One link in the thumb's linkage connects the saddle on the thumb to the two bars that carry it. It keeps its direction while the bars swing through 45°.

All pivots are on one straight line, on pins of nominally 2 mm that measure 1.94 mm where the link turns on them. With the saddle's pivot at 0, the lower bar is at 15 mm, and the upper bar, together with the actuator's arm, at 25 mm. At every pivot the link runs in a slot 2.8 mm wide.

When the drive stalls against a stiff thumb, the saddle loads the end pivot with 30 N along the link. Across the link it sees up to 15 N. The pins turn in the link itself, lightly greased, thousands of times a week. The machine is a hospital exoskeleton; we build 100 a year.

Three holes in line and a 2.8 mm slot at each of them call for a flat link, so I cut it from 2.5 mm sheet by laser and ream the holes afterwards. A laser edge isn't round or smooth enough for a pivot.

The load across decides the width. At the 15 mm pivot, 15 N x 15 mm = 0.23 N m bends a section 4 mm wide with a 2 mm hole in it, 5.8 mm³, so about 39 MPa. Along the link, 30 N on 5 mm² is only 6 MPa. So 4 mm is enough in 7075, and it leaves 1 mm of wall beside each pin.

That wall has no room for a bush. Hard anodising gives the holes a wearing surface instead, and the 0.3 mm of side play in the slots leaves room for the coat. A coat 0.03 mm thick grows outward by half of that, so it closes the 2 mm holes to 1.97 mm and leaves 0.03 mm of play on the 1.94 mm pins. The ends are rounded about their pivots, so they turn without catching.

The part in FreeCAD (millimetres):

```python
"""Thumb coupler."""

import FreeCAD as App
import Part
from FreeCAD import Vector

BAR_W = 4
BLADE_T = 2.5
PIN_D = 2
BAR_GAP = 10
DROP_L = 15


def bar_outline(length):
    r = BAR_W / 2
    z = -BLADE_T / 2
    return Part.Wire([
        Part.LineSegment(Vector(0, -r, z), Vector(length, -r, z)).toShape(),
        Part.Arc(Vector(length, -r, z), Vector(length + r, 0, z), Vector(length, r, z)).toShape(),
        Part.LineSegment(Vector(length, r, z), Vector(0, r, z)).toShape(),
        Part.Arc(Vector(0, r, z), Vector(-r, 0, z), Vector(0, -r, z)).toShape(),
    ])


COUPLER_HOLES = (0, DROP_L, DROP_L + BAR_GAP)
outline = bar_outline(DROP_L + BAR_GAP)

part = Part.Face(outline).extrude(Vector(0, 0, BLADE_T))
for x in COUPLER_HOLES:
    part = part.cut(Part.makeCylinder(PIN_D / 2, BLADE_T + 2, Vector(x, 0, -BLADE_T / 2 - 1)))

result = part
Part.show(result)
```
